- Role: the drive-side wall of a short roller conveyor. It carries one end of every roller and stands on two legs.
- Datum: lower, outer, front corner; x inward, y along the bed, z up. Bed length 757 mm.
- Ten roller axles end at x = 3, z = 106, from y = 34 at 76.2 mm pitch; M6 screws.
- Two cross members at z = 62, y = 72.1 and 376.9; M8 screws.
- Leg tops under z = 0: M6 threads at x = 14, y = 24, 50, 699 and 725.
- Upper chain guard: M4 screws at z = 146.5, y = 75.7, 378.5 and 681.3; its top closes at z = 155.5. The screws pass through the web into threads in the plastic chain guide behind it.
- Lower chain pan: M4 screws from outside at z = 20, y = 82 and 477.
- Roller chain 08B, 17 mm wide over its pins, centred at x = 37. It dips below z = 0 between y = 78 and 239, and between y = 74 and 284 when fully tightened.
- An upright shield stands at x = 60.
- Loads: half of two 16 kg cartons, a 4.4 kg gearmotor, chain pull of 450 N.
- 200 a year, dry hall.

The rollers need a true row of holes and the legs a flat foot. One 3 mm DC01 sheet, laser cut and bent once, gives both: a web 154 mm high and a foot 60 mm wide, 757 mm long. Cutting the axle row in one pass keeps the rollers' pitch for the chain.

The foot reaches inward to the chain shield, so it also floors the chain's room. Where the chain dips, a slot 24 mm wide and 425 mm long leaves 3.5 mm on each side of it. The slot runs from y = 67 to 492, about 190 mm further back than even the tightened chain needs; the pan closes it from below.

The four leg holes are the exception to laser cutting. Their edges lie 4.7 mm from the start of the bend, which could pull them out of shape, so they are drilled afterwards.

The pan's screws come from outside, where no hand can hold a nut. Their two holes are 6 mm, for M4 rivet nuts. The web stops 1.5 mm below the guard's underside.

The part in build123d (millimetres):

```python
"""Right side, drawn where it stands in the cell: the brief's datum lies at (330, -1082, 365), and the brief's x runs toward -x here."""

import functools
import math
from collections import namedtuple
from build123d import *

X = Vector(1, 0, 0)
Z = Vector(0, 0, 1)
LEG_X = 305
LEG_Y = (-1045, -370)
LEG_Z = (45, 365)
BED_Y = (-1082, -325)
SIDE_T = 3
RIGHT_X = 327
RIGHT_TOP = 519
RIGHT_FOOT_X = 270
ROLLER_Z = 471
ROLLER_FIRST = -1048
ROLLER_PITCH = 76.2
ROLLERS = 10
ROLLER_X = (-306, 296)
SPROCKET_TIP = 58
SPROCKET_T = 6
GEARMOTOR_AT = (-930, 324)
CHAIN_GUIDE = (45, 15)
MEMBER_Z = 427
ROLLER_Y = [ROLLER_FIRST + k * ROLLER_PITCH for k in range(ROLLERS)]
MEMBER_Y = [ROLLER_Y[k] + ROLLER_PITCH / 2 for k in (0, 4)]
CLEARANCE = {3: 3.4, 4: 4.5, 5: 5.5, 6: 6.6, 8: 9, 10: 11, 12: 13.5, 16: 17.5}
RIVET_NUT = {4: (6, 10.5), 5: (7, 12), 8: (11, 16)}  # with small countersunk head: hole, length
Drilling = namedtuple("Drilling", "at along d depth thread pitch sink recess reamed blind", defaults=(0, 0, 0, None, False, False))
Folded = namedtuple("Folded", "plane line t length")  # a sheet's middle line in a plane, drawn out along the plane's normal


def plain(points, along, d, depth, **more):
    return [Drilling(Vector(p), along, d, depth, **more) for p in points]


def clear(points, along, m, depth, **more):
    return plain(points, along, CLEARANCE[m], depth, **more)


def nut_holes(points, along, m, depth):
    return plain(points, along, RIVET_NUT[m][0], depth)


def tap_drill(hole):
    return round((hole.d - hole.pitch) * 20) / 20


def outline(points, plane=Plane.XY):
    """A sketch through the points, with their corners rounded or chamfered."""
    with BuildSketch(plane) as shape:
        turning = sum(a[0] * b[1] - a[1] * b[0] for a, b in zip(points, [*points[1:], points[0]]))
        Polygon(*[p[:2] for p in points][::1 if turning > 0 else -1], align=None)
        for u, v, size in (p for p in points if len(p) > 2 and p[2]):
            corner = min(shape.vertices(), key=lambda c: math.hypot(c.X - u, c.Y - v))
            fillet(corner, size) if size > 0 else chamfer(corner, -size)
    return shape.sketch


def half_section(profile):
    return outline([(d / 2, *rest) for d, *rest in profile], Plane.XZ)


def turn(profile, mode=Mode.ADD):
    """Revolves a profile of (diameter, z) about z."""
    revolve(half_section(profile), Axis.Z, mode=mode)


@functools.cache
def hole_shape(hole):
    """The room of a hole from z = 0 upward; a thread stands at its major diameter."""
    core, over = tap_drill(hole) if hole.blind and hole.thread else hole.d, 0 if hole.blind else 0.01
    mouth = [(hole.d, 0)]
    if hole.sink:
        mouth = [(hole.sink + 1, -0.5), (hole.d, (hole.sink - hole.d) / 2)]
    if hole.recess:
        mouth = [(hole.recess[0], 0), hole.recess, (hole.d, hole.recess[1])]
    step = [(hole.d, hole.thread), (core, hole.thread)] if core != hole.d else []
    with BuildPart() as room:
        turn([(0, mouth[0][1]), *mouth, *step, (core, hole.depth + over), (0, hole.depth + (over or 0.3 * core))])
    return room.part


def drill(holes):
    add([Plane(h.at, z_dir=h.along) * hole_shape(h._replace(at=None, along=None)) for h in holes], mode=Mode.SUBTRACT)


def block(x, y, z, r=0, axis=Axis.Z, mode=Mode.ADD):
    """A box between the pairs x, y and z, with its edges along the axis rounded."""
    solid = Solid.make_box(*(abs(b - a) for a, b in (x, y, z)), Plane((min(x), min(y), min(z))))
    add(solid.fillet(r, solid.edges().filter_by(axis)) if r else solid, mode=mode)


def span(size, middle=0.0):
    return middle - size / 2, middle + size / 2


def across_y(y):
    """The sketch plane (x, z) at y; it faces -y."""
    return Plane.XZ.offset(-y)


def fold(sheet):
    """A sheet with square bends of one thickness inside radius."""
    line = [Vector(p) for p in sheet.line]
    ways = [(b - a).normalized() for a, b in zip(line, line[1:])]
    sides = {1: [], -1: []}
    for point, before, after in zip(line, [ways[0], *ways], [*ways, ways[-1]]):
        bend = round(before.cross(after).Z)
        for side, points in sides.items():
            corner = point + Z.cross(before + after if bend else before) * (side * sheet.t / 2)
            points.append((corner.X, corner.Y, abs(bend) * sheet.t * (1 if bend == side else 2)))
    extrude(outline(sides[1] + sides[-1][::-1], sheet.plane), sheet.length)


LEG_BOLT_AT = [(11, y) for y in (-13, 13)]  # from the leg's axis
BED_L = BED_Y[1] - BED_Y[0]
RIGHT_SIDE = Folded(across_y(BED_Y[1]), [(RIGHT_FOOT_X, LEG_Z[1] + SIDE_T / 2), (RIGHT_X + SIDE_T / 2, LEG_Z[1] + SIDE_T / 2), (RIGHT_X + SIDE_T / 2, RIGHT_TOP)], SIDE_T, BED_L)
OUTER_X = RIGHT_X + SIDE_T
CHAIN_GUIDE_Z = ROLLER_Z + SPROCKET_TIP / 2 + 4 + CHAIN_GUIDE[1] / 2
GUARD_HOLES = clear([(OUTER_X, BED_Y[0] + BED_L * k, CHAIN_GUIDE_Z) for k in (0.1, 0.5, 0.9)], -X, 4, SIDE_T)
CHAIN_WAY = (GEARMOTOR_AT[0] - 85, -590)  # the two ends of the chain's slot, along y
PAN_HOLES = nut_holes([(OUTER_X, y, LEG_Z[1] + 20) for y in (CHAIN_WAY[0] + 15, CHAIN_WAY[1] - 15)], -X, 4, SIDE_T)


def side_holes(side, x):
    """A side's holes for the roller axles, the cross members and the legs."""
    return (clear([(x, y, ROLLER_Z) for y in ROLLER_Y], X * -side, 6, SIDE_T) + clear([(x, y, MEMBER_Z) for y in MEMBER_Y], X * -side, 8, SIDE_T)
            + clear([(side * LEG_X + u, y + v, LEG_Z[1] + SIDE_T) for y in LEG_Y for u, v in LEG_BOLT_AT], -Z, 6, SIDE_T))


with BuildPart() as side:
    fold(RIGHT_SIDE)
    block(span(24, ROLLER_X[1] - SPROCKET_T / 2), CHAIN_WAY, (LEG_Z[1], LEG_Z[1] + SIDE_T), 4, mode=Mode.SUBTRACT)
    drill(side_holes(1, OUTER_X) + GUARD_HOLES + PAN_HOLES)

result = side.part
```
